A blue pool robot carries a black and pale stripe mark on its right flank, and this is the black piece. It closes a window in a 2.5 mm wall that leans 12.4° inward. From the window's lower front corner, in mm rearward and up the slope, the corners on the inner face are (0, 0), (70.3, 5.0), (74.7, 14.8) and (-8.3, 13.8). They are rounded at 1.9 mm. The window is cut horizontally, so on the outer face it lies 0.55 mm lower.

A pale piece behind the wall sends two bars through to 1.6 mm proud of the outer face. At the wall's inner face they are 2.1 mm high, run from -1.3 to 70.2 and from 1.7 to 55.7, and are centred 10.9 and 6.8 mm up. Their corners are rounded at 0.8 mm, and they narrow by 1° a side on their way out. The pale piece is ASA too. Its plate lies against the wall's inner face round the window, and it is welded to the black piece by ultrasound, so that the two clamp the wall. The mark sees sun, pool water and hands, and no other load. 20,000 are needed a year.

The colour must not wear off, so it is the material itself: black ASA, which stands sunlight, injection moulded.

The piece is a rim with a plug behind it. The rim stands 1.2 mm proud, with edges that lean 20° from square, so that a hand slides over them more easily. It is 1.2 mm larger all round than the window's inner outline, which leaves 0.65 mm of cover at the lower edge outside, where the window sits 0.55 mm lower. The plug is 2.5 mm deep and ends level with the wall's inner face, where the pale piece is welded to it. A ridge 0.4 mm high runs round the plug's end and melts in the weld; without it, two flat faces would meet and weld only in spots. The pale plate stays flat. The plug stands 1.85 mm inside the rim, so it enters square to the leaning wall and clears the window's upper edge by 0.1 mm.

The rim needs this width because nothing centres the piece: the plug can move 0.1 mm up and about 0.8 mm toward either end. A rim 0.6 mm narrower all round would cover the window's lower edge by only 0.05 mm, and a slit of up to 0.45 mm could open at the other end. This one still covers the window there by 0.15 mm.

Two slots go right through. On every side they are 0.1 mm larger than the pale bars, and they narrow by 1° a side toward the black face, as the bars do; between straight walls the gap would widen to 0.16 mm there. The bars therefore fill them and end 0.4 mm above the black face. Everything draws between two plates, parted under the rim, without slides; straight slots would drag on their cores over all of their 3.7 mm.

The model, in build123d:

```python
"""Right insert. z = 0 is the wall's outer face and z points outward; y runs up the slope, and -x rearward.
The window's lower front corner, from which the brief measures, lies at x = 51.7, y = 194.1.
The corners and bars below are given rearward and up the slope; the last line mirrors them to the right side."""

import math
from build123d import *

WALL = 2.5  # covers
DRAFT = 1
INSERT_CORNERS = [(-52, 193.5), (19, 198.5), (24, 209.5), (-61, 208.5)]  # (rearward, up the slope); the rim's foot lies INSERT_LAP outside them
INSERT_BARS = [(-53, 18.5, 205), (-50, 4, 200.9)]  # front end, rear end, middle up the slope
INSERT_BAR_H, INSERT_RIM, INSERT_PROUD = 2.1, 0.9, 1.2
INSERT_LAP = 0.6  # keeps the window covered wherever the plug lies in it
RIDGE_INSET, RIDGE_W, RIDGE_H = 1.5, 0.6, 0.4  # melts in the weld; the inset is from INSERT_CORNERS


def tan(degrees):
    return math.tan(math.radians(degrees))


def shifted(points, by, closed=False):
    """A polyline moved sideways, to the right of its direction. Corners are (u, v) or (u, v, blend radius)."""
    out = []
    for i, (u, v, *blend) in enumerate(points):
        ends = [(points[i - 1], points[i])] * (closed or i > 0) + [(points[i], points[(i + 1) % len(points)])] * (closed or i < len(points) - 1)
        ways = [Vector(b[0] - a[0], b[1] - a[1]).normalized() for a, b in ends]
        normal = Vector(ways[0].Y + ways[-1].Y, -ways[0].X - ways[-1].X) / (1 + ways[0].dot(ways[-1]))
        turn = math.copysign(1, ways[0].cross(ways[-1]).Z)
        out.append((u + by * normal.X, v + by * normal.Y, max(blend[0] + by * turn, 0.3) if blend and blend[0] else 0))
    return out


def blended(points, closed=False):
    """The edges of a polyline of (u, v, blend radius) corners."""
    edges, stops = [], []
    for i, (u, v, *blend) in enumerate(points):
        here = Vector(u, v)
        if not (blend and blend[0]):
            stops.append((here, None, here))
            continue
        before, after = ((Vector(*points[k % len(points)][:2]) - here).normalized() for k in (i - 1, i + 1))
        half = math.radians(before.get_angle(after)) / 2
        reach = blend[0] / math.tan(half)
        stops.append((here + before * reach, here + (before + after).normalized() * blend[0] * (1 / math.sin(half) - 1), here + after * reach))
    for i, (start, middle, end) in enumerate(stops):
        if middle is not None:
            edges.append(Edge.make_three_point_arc(start, middle, end))
        if closed or i < len(stops) - 1:
            edges.append(Edge.make_line(end, stops[(i + 1) % len(stops)][0]))
    return edges


def outline(points, grow=0):
    """A closed, anticlockwise outline of (u, v, blend radius) corners, grown all round."""
    return Wire(blended(shifted(points, grow, closed=True), closed=True))


def oblong(u, v, radius=0):
    return [(u[0], v[0], radius), (u[1], v[0], radius), (u[1], v[1], radius), (u[0], v[1], radius)]


def drafted(points, plane, start, end, draft=DRAFT, grow=0):
    """The outline on `plane`, drawn from level `start` to `end`; it narrows by the draft on the way."""
    levels = ((start, grow), (end, grow - abs(end - start) * tan(draft)))
    return Solid.make_loft([plane.offset(level) * outline(points, by) for level, by in levels], ruled=True)


def insert_shape():
    return [(y, z, 2.5) for y, z in INSERT_CORNERS]


def insert_bars(grow):
    return [oblong((start - grow, end + grow), (z - INSERT_BAR_H / 2 - grow, z + INSERT_BAR_H / 2 + grow), 0.8) for start, end, z in INSERT_BARS]


def handed(part, side):
    return part if side > 0 else part.mirror(Plane.YZ)


side = -1

with BuildPart() as piece:
    add(drafted(insert_shape(), Plane.XY, 0, INSERT_PROUD, 20, INSERT_LAP))
    add(drafted(insert_shape(), Plane.XY, 0, -WALL, DRAFT, -INSERT_RIM - 0.35))
    add(drafted(insert_shape(), Plane.XY, -WALL, -WALL - RIDGE_H, 30, -RIDGE_INSET))
    add(drafted(insert_shape(), Plane.XY, -WALL, -WALL - RIDGE_H, -30, -RIDGE_INSET - RIDGE_W), mode=Mode.SUBTRACT)  # leaves the ridge
    add([drafted(bar, Plane.XY, -WALL, INSERT_PROUD) for bar in insert_bars(0.1)], mode=Mode.SUBTRACT)

result = handed(piece.part, side)
```
